A valve amplifier's steel chassis is open at the rear, and high voltage lies behind the opening. The mouth is 100 mm high between two 20 mm lips, and the chassis is 520 mm long. A wooden panel is drawn against the lips by M4 screws at 0 and ±200 mm from the middle, 57 mm above and below the chassis's centre height. Between panel and lips there is 1 mm. Cloth turned over the panel's top edge comes down to 63 mm above centre. The mouth must be closed electrically as well, against hum, and whatever closes it must be earthed. 150 needed a year.

Wood closes the mouth to fingers but not to hum, so a conducting sheet goes between panel and chassis. Aluminium 5052, 1 mm thick, fills the gap and adds only about 0.2 kg.

It is 520 × 132 mm. The top edge stops 0.5 mm below the turned cloth, so the sheet lies flat on the wood and still overlaps the upper lip by 12.5 mm. On the lower lip it overlaps 19.5 mm. The panel screws clamp it to bare metal on both lips, which earths it without a wire.

Six 6 mm holes give the M4 screws 1 mm of float all round; 2.5 mm of sheet remains above the upper row. The corners are rounded to 4 mm. It is a flat laser-cut blank with no folds.

The part in CadQuery (millimetres):

```python
"""Shield. Lines the wooden panel, and is clamped on both lips of the chassis, which closes and earths it.

Y is up; the origin is the sheet's middle, 3.5 mm below the chassis's centre height.
"""

import cadquery as cq

HEIGHT = 595
WALL = 18
CLOTH = 1
FOOT_H = 18
FLOOR = FOOT_H + CLOTH + WALL
INSIDE_H = HEIGHT - 2 * WALL
MID, CEILING = FLOOR + INSIDE_H / 2, FLOOR + INSIDE_H
BAFFLE_H = INSIDE_H - 6
TOP_TURN_IN = 5
LID_CLEAR = 6
CHASSIS_L = 520
CHASSIS_H = 140
SHIELD_T = 1
CHASSIS_Z = CEILING - CLOTH - CHASSIS_H / 2
LIP_SCREW_IN = 13
LID_SCREW_XS = (-200, 0, 200)
LID_SCREWS = [(x, s * (CHASSIS_H / 2 - LIP_SCREW_IN)) for s in (-1, 1) for x in LID_SCREW_XS]
SHIELD_L, SHIELD_H = CHASSIS_L, 132
SHIELD_Z = MID + BAFFLE_H / 2 - TOP_TURN_IN - 0.5 - SHIELD_H / 2


def lid_screws(middle):
    """The screws into the chassis's lips, on a panel whose middle lies at that height."""
    return [(x, CHASSIS_Z + y - middle) for x, y in LID_SCREWS]


shield = (
    cq.Workplane("XY")
    .rect(SHIELD_L, SHIELD_H)
    .extrude(SHIELD_T)
    .edges("|Z")
    .fillet(4)
    .faces(">Z")
    .workplane(origin=(0, 0, 0))
    .pushPoints(lid_screws(SHIELD_Z))
    .hole(LID_CLEAR)
)

result = shield
```
